This head closes the oil gauge's tube on a transformer, clamps the sight glass and houses the relief valve. Heights are from the tube's top face.

- **Tube:** 44 outside, M40 x 1.5 inside down to -11, a 40.5 undercut to -14, then a 37 bore.
- **Glass:** 36 x 32, ending at -17.6, under a 2 mm rubber ring to be pressed to 1.6.
- **Valve:** a seal ring, 33 x 25 and 1 thick, lies at 5. Its 33 disc must stay centred within 0.5 and lifts 5. The guide above has a 33.9 skirt and a 36.5 x 1.5 flange, with its top at 23.
- **Cap:** M42 x 1.5, from 10 up to its roof at 23.

The valve opens at 10 kPa and needs 350 mm² of way out under the cap. A fault brings 0.35 bar. Rain must not stand on the seal. Oil is topped up through the seat. Outdoors; 500 a year.

One turned piece of aluminium 6061-T6 does all three jobs. Seat, valve chamber and cap thread are cut in one chucking, so they share an axis; the vents are milled afterwards.

Below, a 36.8 nose reaches to -16. When the 46 shoulder meets the tube, 1.6 is left for the rubber ring, so the fitter cannot crush the glass. An undercut behind the M40 thread lets the shoulder come home. Inside, the bore narrows from 32 at the glass to 25 at the seat.

Three slots, 6 high, are cut in to 12 from the axis. Each is 24 wide where it leaves the chamber, and the seal leaves 5 of its height clear: 3 x 24 x 5 = 360 mm², where 350 are needed. Slots that ended at 10, level with the cap's edge, would leave only 4 clear and 288 mm², 62 short. So the slots and the 39.6 neck round them reach up to 11, behind that edge. Under the cap's edge the way stays 5 high, but there each slot is over 31 wide. Their sills are level with the seat at 5, so rain runs out instead of gathering round the seal.

The 34 chamber centres the skirt, and so the guide. On its seat the disc could slip 0.7 toward a slot, where the chamber's wall is cut away; but its 5.8 stem runs in the guide's 6 bore, which keeps it within 0.2. A recess, 37 across and 1.5 deep, takes the guide's flange flush, and the cap then holds it down. Paint leaves threads and valve seat bare.

The model, in build123d:

```python
"""Gauge head. Screwed home in the tube, its nose squeezes the glass's seals. The valve's seat is level with the vents' sills, so rain runs off it."""

from math import copysign
from build123d import *

EDGE = 0.5
LEAD_IN = 1
UNDERCUT = 3  # where a turned thread ends at a shoulder
THREAD_DEPTH = 0.75
BASE_H = 80
PAN_H, COLLAR_H = 155, 55
RIM_T = 8
FIN_H = 700
SEAM_ROOM = 5  # above and below the tank's fins
POST_Z, POST_H = BASE_H + PAN_H, FIN_H + 2 * SEAM_ROOM
COLLAR_Z = POST_Z + POST_H
RIM_Z = COLLAR_Z + COLLAR_H
GASKET_Z = RIM_Z + RIM_T
COVER_T = 6
STOP_T = 6
UNDER_Z = GASKET_Z + STOP_T
COVER_Z = UNDER_Z + COVER_T
SOCKET_H = 19
GAUGE_SEAL_GAP = 2.5
GAUGE_FOOT_H = 19
GAUGE_TUBE_SEAT = 3
GAUGE_TUBE_L = 228
GAUGE_HEAD_D, GAUGE_HEAD_H, GAUGE_VENT_H = 46, 5, 5
GAUGE_CAP_H = 15
GAUGE_SPIGOT, GAUGE_NECK_D, GAUGE_NOSE_D = 16, 39.6, 36.8
GAUGE_THREAD, GAUGE_PITCH, GAUGE_THREAD_L = 40, 1.5, 10  # the head in the tube, set with thread locker
GAUGE_CAP_THREAD = 42
GAUGE_CAP_T = 2
GLASS_BORE = 32
GAUGE_FOOT_Z = COVER_Z + SOCKET_H + GAUGE_SEAL_GAP
GAUGE_TUBE_Z = GAUGE_FOOT_Z + GAUGE_FOOT_H - GAUGE_TUBE_SEAT
GAUGE_HEAD_Z = GAUGE_TUBE_Z + GAUGE_TUBE_L
GAUGE_CAP_Z = GAUGE_HEAD_Z + GAUGE_HEAD_H + GAUGE_VENT_H
GAUGE_ROOF_Z = GAUGE_CAP_Z + GAUGE_CAP_H - GAUGE_CAP_T
RELIEF_BORE = 25
RELIEF_ROOM = 34
RELIEF_GUIDE_D = 37
RELIEF_GUIDE_T = 1.5
RELIEF_VENT_R, RELIEF_VENT_ANGLES = 12, (90, 210, 330)  # three slots under the cap, cut in to this distance from the axis
RELIEF_VENT_H = 6  # they reach up 1 behind the cap's edge, and so leave 5 clear over the seal


def outline(points, plane=Plane.XZ):
    """A closed outline; a third number rounds that corner."""
    with BuildSketch(plane) as sketch:
        Polygon(*[p[:2] for p in points], align=None)
        for u, v, radius in (p for p in points if len(p) == 3):
            fillet(sketch.vertices().sort_by_distance((u, v, 0))[0], radius)
    return sketch.sketch


def outer_thread(d, pitch, shoulder, end):
    """Half section of a thread, from the undercut at its shoulder to its chamfered end."""
    r, depth, way = d / 2, THREAD_DEPTH * pitch, copysign(1, end - shoulder)
    return [(r - depth, shoulder), (r - depth, shoulder + way * UNDERCUT), (r, shoulder + way * UNDERCUT), (r, end - way * depth), (r - depth, end)]


nose, r, thread, top = GAUGE_NOSE_D / 2, GAUGE_HEAD_D / 2, GAUGE_CAP_THREAD / 2, GAUGE_ROOF_Z - GAUGE_HEAD_Z
room, recess, bore, vent = RELIEF_ROOM / 2, RELIEF_GUIDE_D / 2, RELIEF_BORE / 2, GAUGE_HEAD_H + RELIEF_VENT_H
with BuildPart() as part:
    lower = [(nose, -GAUGE_SPIGOT), (nose, -GAUGE_THREAD_L), *outer_thread(GAUGE_THREAD, GAUGE_PITCH, 0, -GAUGE_THREAD_L)[::-1], (r, 0), (r, GAUGE_HEAD_H - EDGE)]
    upper = [(GAUGE_NECK_D / 2, GAUGE_HEAD_H), (GAUGE_NECK_D / 2, vent), (thread, vent), (thread, top - LEAD_IN), (thread - LEAD_IN, top)]
    inside = [(recess, top), (recess, top - RELIEF_GUIDE_T), (room, top - RELIEF_GUIDE_T), (room, GAUGE_HEAD_H), (bore, GAUGE_HEAD_H), (bore, 0), (GLASS_BORE / 2, -GAUGE_SPIGOT)]
    revolve(outline(lower + [(thread, GAUGE_HEAD_H)] + upper + inside), Axis.Z)
    with Locations(*[Rot(0, 0, a) * Pos(RELIEF_VENT_R, 0, GAUGE_HEAD_H) for a in RELIEF_VENT_ANGLES]):
        Box(r, GAUGE_HEAD_D, RELIEF_VENT_H, align=(Align.MIN, Align.CENTER, Align.MIN), mode=Mode.SUBTRACT)

result = part.part
```
